Folded propeller blades on a drone swing and chafe on the road. One comb on each side of the machine holds four blades and is pulled off by hand before flight.

Datum: midway between two folded arms, level with their axes; y across the arms, z up.

- Blades lie at z = 46 to 56. One pair spans y = -73 to 0, nearly square to the comb. The other spans y = 32 to 108 and crosses at 15°.
- The comb stands in a cup, 25 mm along the arms and 20 mm across, from y = 6 to 26. Its floor is at z = 18 and its rim at z = 30. Lips 3 mm high narrow the mouth to 17 mm.
- It must go on from above, stay in on rough roads and leave the blades unmarked.
- Top no higher than z = 78, the level of the machine's canopy.
- 400 a year; it gets wet.

The blades must not be marked, so the whole comb is firm closed-cell EVA foam, which also sheds water. It is a flat profile, cut from 25 mm sheet to match the cup.

Two slots open downward and drop over the blades. The first is 76 mm wide. The second is 82 mm, because its pair crosses at 15° and moves 6.7 mm sideways within the comb's thickness. Their ceilings at z = 55 press lightly on the blades, and the pegs beside them reach down to z = 39, well past the blades' edges. Above the slots, 16 mm of foam ties the comb together up to z = 71.

The stem starts 16 mm wide to enter the mouth, then swells to 23 mm, so the cup squeezes it by 1.5 mm a side. A 19 mm neck leaves barbs that catch under the lips. A firm pull folds them and frees the comb.

The model, in build123d:

```python
"""Blade comb. x across the arms, y up from their axes; its stem plugs into the cup, and each slot takes a pair of blades."""

from build123d import *

CUP_FROM = 6
CUP_TO = 26
CUP_FLOOR = 18
CUP_TOP = 30
CUP_LIP, CUP_LIP_H, COMB_SQUEEZE, COMB_BARB = 1.5, 3, 1.5, 2  # the stem is squeezed a side, and its barbs catch under the cup's lips
COMB_T, COMB_TOP, COMB_PEG, COMB_TIP = 25, 71, 9, 39  # firm closed-cell EVA, 100 kg/m3
COMB_SLOTS, COMB_CEILING = ((-73, 3), (29, 111)), 55

(left, stem_left), (stem_right, right) = COMB_SLOTS
neck, barb = COMB_SQUEEZE - COMB_BARB, CUP_TOP - CUP_LIP_H
stem = [(neck, CUP_TOP + 1), (neck, barb), (COMB_SQUEEZE, barb), (COMB_SQUEEZE, CUP_FLOOR + 4), (-CUP_LIP - 0.5, CUP_FLOOR)]  # beyond the cup's wall, height
with BuildPart() as comb:
    with BuildSketch() as outline:
        Polygon((left - COMB_PEG, COMB_TOP), (left - COMB_PEG, COMB_TIP), (left, COMB_TIP), (left, COMB_CEILING), (stem_left, COMB_CEILING),
                (stem_left, COMB_TIP), *[(CUP_FROM - x, y) for x, y in stem], *[(CUP_TO + x, y) for x, y in reversed(stem)], (stem_right, COMB_TIP),
                (stem_right, COMB_CEILING), (right, COMB_CEILING), (right, COMB_TIP), (right + COMB_PEG, COMB_TIP), (right + COMB_PEG, COMB_TOP), align=None)
        fillet(outline.vertices().group_by(Axis.Y)[-1], 12)
        fillet(outline.vertices().filter_by(lambda v: abs(v.Y - COMB_TIP) < 0.01), 4)
    extrude(amount=COMB_T)

result = comb.part
```
